It closes the gear case of a pool robot's paddle drive and carries one end of two shafts. The lower shaft lies at the waterline.

Datum: the lower axis on the gears' mid-plane; y up, z toward the cover, in mm.

- ASA case: inner outline of radius 20 about (0, 0) and 13.5 about (0, 47), joined by tangents. Rim at z 3.6; a 2 mm foam gasket lies on it.
- Six posts for 2.9 mm thread-forming screws end at z 5: (±20, −18.5), (±24.6, 20), (±17.4, 58.3).
- Lower shaft, 10 across: bush 12 outside, 5 long, flange 18 × 1 on the gear side from z 4; then a 16 × 4 lip seal from z 9.
- Idler pin, 3 across, at (0, 27), ends at z 9; 16 N sideways.
- Paddles begin at z 15.
- Air must pass at (0, 54) through a 12 mm stick-on membrane.
- 20,000 a year.

Both shafts run on into the case, so the cover must repeat its position each time it is fitted. A spigot 2.6 mm high enters the case with 0.1 mm of play and lines up the bores.

The plate is 2.8 mm thick and stops on the six posts at z 5. That leaves 1.4 mm for the 2 mm gasket, a 30 % squeeze that does not depend on how hard the screws are driven.

A boss 20.4 mm across holds bush and seal in line. The bush's bore is 11.96 mm and the seal's 15.8 mm, both press fits, with a taper to start the seal. The boss ends at 13.3 mm, clear of the paddles. The idler pin has a blind socket, 3.1 mm across, so water has no way in there.

A 6 mm hole under the membrane evens out the air pressure that would otherwise draw water past the seal. ASA matches the case, so both grow alike with heat; injection moulding forms all seats at once.

The part in CadQuery (millimetres):

```python
"""Gear cover. Its z runs against the brief's: the plate lies from z -5 to -7.8, and the paddles are at -15."""

from math import asin, cos, radians, sin, tan
import cadquery as cq

WALL = 2.8
DRAFT = 1
LAND = 2.9
SLIP = 0.2
SIDES = (-1, 1)
CLEAR = 3.3
BOSS = 6.4
MODULE = 1
PINION_TEETH = 18
IDLER_TEETH = 22
WHEEL_TEETH = 32
IDLER_UP = MODULE * (WHEEL_TEETH + IDLER_TEETH) / 2
MOTOR_UP = IDLER_UP + MODULE * (IDLER_TEETH + PINION_TEETH) / 2
CASE_ROOM = 5
CASE_R = 22.5
CAN_R = 16
CASE_FLANGE = 1.9
CASE_GAP = 1.4
CASE_VENT = (0, 54)
COVER_SCREWS = [(s * x, y) for x, y in ((20, -18.5), (24.6, 20), (17.4, 58.3)) for s in SIDES]
HUB_BUSH = (12, 5, 18, 1)  # outside, length, flange and its thickness
SEAL_D = 16
SEAL_W = 4
SEAL_FROM = 9
IDLER_PIN = 3
IDLER_PIN_L = 18
VENT_HOLE = 6


def slope(angle):
    return tan(radians(angle))


def case_outline(grow=0):
    """Two arcs and their common tangents, moved outward by grow, on the plate's inner face."""
    lean, big, small = asin((CASE_R - CAN_R) / MOTOR_UP), CASE_R + grow, CAN_R + grow
    low = (big * cos(lean), big * sin(lean))
    high = (small * cos(lean), MOTOR_UP + small * sin(lean))
    return (
        cq.Workplane("XY", origin=(0, 0, -CASE_ROOM))
        .moveTo(-low[0], low[1])
        .threePointArc((0, -big), low)
        .lineTo(*high)
        .threePointArc((0, MOTOR_UP + small), (-high[0], high[1]))
        .close()
    )


def turned(points, up=0):
    """A profile of (radius, z) points revolved about the shaft at y = up."""
    return cq.Workplane("XZ").polyline(points).close().revolve(360, (0, 0, 0), (0, 1, 0)).translate((0, up, 0))


def round_boss(d, start, end, up=0):
    """A round boss, d across at start; it narrows by the draft."""
    r = d / 2
    return turned([(0, start), (r, start), (r - abs(end - start) * slope(DRAFT), end), (0, end)], up)


# Carries the gasket, with a lug for each of the cover's screws
plate = (
    case_outline(CASE_FLANGE)
    .extrude(-WALL)
    .pushPoints(COVER_SCREWS)
    .circle(BOSS / 2 + 0.3)
    .extrude(-WALL)
    .pushPoints(COVER_SCREWS)
    .hole(CLEAR)
    .pushPoints([CASE_VENT])
    .hole(VENT_HOLE)
)

# spigot
spigot_h = CASE_GAP + 1.2
spigot = case_outline(-WALL + 0.2).extrude(spigot_h).cut(case_outline(-WALL - 1.1).extrude(spigot_h))

# Bosses for the lower shaft's bush and seal and for the idler's pin, and their bores
shaft_boss = round_boss(SEAL_D + 4.4, -CASE_ROOM - 1, -(SEAL_FROM + SEAL_W + 0.3))
idler_boss = round_boss(6, -CASE_ROOM - 1, -11, IDLER_UP)

bush_r = (HUB_BUSH[0] - 0.04) / 2
mouth_r = (HUB_BUSH[0] + 1.4) / 2
mouth_z = -CASE_ROOM + 0.3
seal_r = (SEAL_D - SLIP) / 2
seal_end = -SEAL_FROM - LAND
shaft_bore = turned([
    (0, mouth_z),
    (mouth_r, mouth_z),
    (bush_r, mouth_z - (mouth_r - bush_r) / slope(40)),
    (bush_r, -SEAL_FROM),
    (seal_r, -SEAL_FROM),
    (seal_r, seal_end),
    (seal_r + 2 * slope(5), seal_end - 2),
    (0, seal_end - 2),
])

pin_r = (IDLER_PIN + 0.1) / 2
pin_floor = -(IDLER_PIN_L / 2 + SLIP)
idler_bore = turned([
    (0, pin_floor),
    (pin_r, pin_floor),
    (pin_r, pin_floor + LAND),
    (pin_r + 2 * slope(5), pin_floor + LAND + 2),
    (0, pin_floor + LAND + 2),
], IDLER_UP)

result = plate.union(shaft_boss).union(idler_boss).union(spigot).cut(shaft_bore).cut(idler_bore)
```
